If a robot's slewing drive overruns, a lug on the turning part strikes this upright pin, which stands in the cast-iron base 165 mm from the slewing axis. Measured up from the boss that it stands in, the lug spans 40 to 58 mm and a turning face lies at 58 mm; the boss has a 20 mm hole, 38 mm deep, and a polyurethane buffer sleeve of 15.6 mm bore and 18 mm length must sit where the lug strikes. The pin has to stay straight under the motor's full peak of 4.9 kN but give way below 12 kN, which is what the castings are allowed, and it must be renewable; 1,200 are needed a year.

This pin is a mechanical fuse, so its strength needs an upper limit as well as a lower one. I turn it from S355 and leave it soft: a hardened pin would pass the blow on to the castings, or snap.

The lug meets the pin at about 47.5 mm above the boss. With a 19.95 mm shank, yield starts at 780 mm³ × 345 MPa / 47.5 mm = 5.7 kN, above the motor's 4.9 kN. The full section gives way at 1,323 × 345 / 47.5 = 9.6 kN. To stay below the 12 kN allowed, the bar's real yield must not exceed 430 MPa.

The shank fills the 38 mm hole with room for retaining compound, which heat releases when the pin is changed. The top 18 mm are turned down to 16 mm, so the sleeve grips them and rests on the shoulder. The pin ends 55 mm up, 3 mm under the turning face. It is blackened against rust.

The model, in OpenSCAD:

```openscad
// Swing stop pin, upright along z. z = 0 is the underside of the base; the top of the boss that the pin stands in is at z = 104.

$fn = 96;

STOP_PIN = 16;       // diameter of the upper end
STOP_SLEEVE = 18;    // length of the upper end
STOP_SEAT = 104;
STOP_TOP = 159;
STOP_SUNK = 38;
shank = 19.95;       // diameter in the boss
edge = 0.8;

start = STOP_SEAT - STOP_SUNK;
shoulder = STOP_TOP - STOP_SLEEVE;

// Half the section of the pin, to revolve about z.
module section() {
    polygon([
        [0, start],
        [shank / 2 - edge, start],
        [shank / 2, start + edge],
        [shank / 2, shoulder - edge],
        [shank / 2 - edge, shoulder],
        [STOP_PIN / 2, shoulder],
        [STOP_PIN / 2, STOP_TOP - edge],
        [STOP_PIN / 2 - edge, STOP_TOP],
        [0, STOP_TOP]
    ]);
}

rotate_extrude() section();
```
